The front deck of an air shroud has three windows through which technicians look down at memory slots. Fan air blows beneath them, so they must be closed and stay clear.

Sizes are from the centreline (x) and the deck's front edge (y). The side windows run from x = −198.5 to −141.5 and from 146.5 to 203.5, both y = 10.5 to 27.5. The middle one spans x = −63 to 56 from y = 10.5 to 27.5, and x = −43 to 36 back to y = 62.5. Its front edge steps back to y = 32 between x = −35.5 and 28.5, round a finger pocket 34 mm wide and 22 mm deep at the centre.

Notches for a cover begin at y = 38.5, outside x = −54 and 47. The deck is 2 mm thick, may be recessed, and must stay flat on top. V-0, up to 65 °C, 50,000 a year.

One piece closes all three windows, so there is one thing to place instead of three. I use clear polycarbonate film, 0.5 mm thick, in a flame-retardant grade rated V-0 at that thickness; ordinary clear film is not. It lies flush in a shallow recess and leaves 1.5 mm of deck beneath. Adhesive goes round the windows only, which keeps the view clear.

The outline runs from x = −202 to 207 and y = 4 to 34, with a tongue back to y = 75.5 over the deep middle window. That leaves at least 3.5 mm of film beyond every window edge to stick down. A cut-out 41 mm wide goes round the finger pocket with 3.5 mm to spare each side, and the tongue stays 4.5 mm from the cover's notches.

All corners have a 2 mm radius, which suits a steel-rule die and gives a fingernail less to lift.

CAD program (FreeCAD, mm):

```python
"""Window strip."""

import FreeCAD as App
import Part
from FreeCAD import Vector

FILM = 0.5
CORNER_RADIUS = 2
STRIP = [(-202, 4), (-20.5, 4), (-20.5, 25.5), (20.5, 25.5), (20.5, 4), (207, 4), (207, 34),
         (42.5, 34), (42.5, 75.5), (-49.5, 75.5), (-49.5, 34), (-202, 34)]

outline = Part.makePolygon([Vector(x, y, 0) for x, y in STRIP + STRIP[:1]])
strip = Part.Face(outline).extrude(Vector(0, 0, FILM))

corners = [e for e in strip.Edges if e.BoundBox.ZLength > FILM / 2]
result = strip.makeFillet(CORNER_RADIUS, corners)
Part.show(result)
```
